The foot of a robot arm has a cast box for its plugs and a circuit board. It opens upward and has to be closed.

- Datum: the middle of the opening, which is 84 by 194 mm.
- The milled rim round it measures about 105 by 214 mm outside.
- Four M5 threads in the rim, at 28 mm either way along the short side and 102 mm along the long side.
- A flat rubber gasket, 2 mm thick, lies on the rim and must be pressed all round, also midway between the screws.
- Brake dust and oil mist settle on top, and fitters will put tools down there.
- It is opened whenever a cable or the board is changed.
- 200 pieces a year.

Nothing here asks for more than a flat plate, laser-cut from mild steel and powder-coated in the arm's colour.

Thickness is the real choice. The screws sit near the corners, and along the long sides the gasket has to be pressed over 204 mm between them. A thin sheet would bow up there and leak. I take 4 mm, which is eight times as stiff as 2 mm and also stands a fitter's tools.

Even so, the lid needs a soft gasket, as it would not press solid rubber midway. To squeeze that by 0.2 mm takes about 0.5 N/mm², or 5 N per mm along a 10 mm wide rim, and under this load the plate would bow up by about 1.9 mm between the screws. So I ask the gasket's designer for closed-cell sponge of nitrile rubber, 2 mm thick as in the brief, of a grade that needs no more than 0.07 N/mm² to be squeezed by 0.8 mm. The plate then bows by about 0.3 mm, which leaves 0.5 mm of squeeze midway. Each screw gets one full turn after its head touches the plate, which is 0.8 mm on an M5 thread, and thread locker keeps it there.

The plate measures 104 by 216 mm, which follows the rim's edge to within about 2 mm all round. It laps the opening by 10 mm or more. Corners are rounded to 8 mm. The four holes are 5.5 mm for M5 and come straight from the laser. With only four screws, the box opens quickly.

The model, in CadQuery:

```python
"""Box lid. Its underside lies on z = 0, its short side runs along x, and the middle of the opening is at x = 362, y = 0."""

import cadquery as cq

CLEAR = {3: 3.4, 4: 4.5, 5: 5.5, 6: 6.6, 8: 9, 10: 11, 12: 13.5, 16: 17.5, 24: 25}
BOX_X = (308, 422)
BOX_W = 220
BOX_WALL = 12
PANEL_X = BOX_X[1] - 6
LID_T = 4  # stiff enough to press a soft sponge gasket midway, but not solid rubber

BOX_MID = (BOX_X[0] + PANEL_X) / 2
thick = LID_T

long, wide = PANEL_X - BOX_X[0] - 4, BOX_W - 4
lid = (
    cq.Workplane("XY", origin=(BOX_MID, 0, 0))
    .rect(long, wide)
    .extrude(thick)
    .edges("|Z")
    .fillet(8)
    .cut(
        cq.Workplane("XY", origin=(BOX_MID, 0, 0))
        .rarray(56, BOX_W - BOX_WALL - 4, 2, 2)
        .circle(CLEAR[5] / 2)
        .extrude(thick)
    )
)

result = lid
```
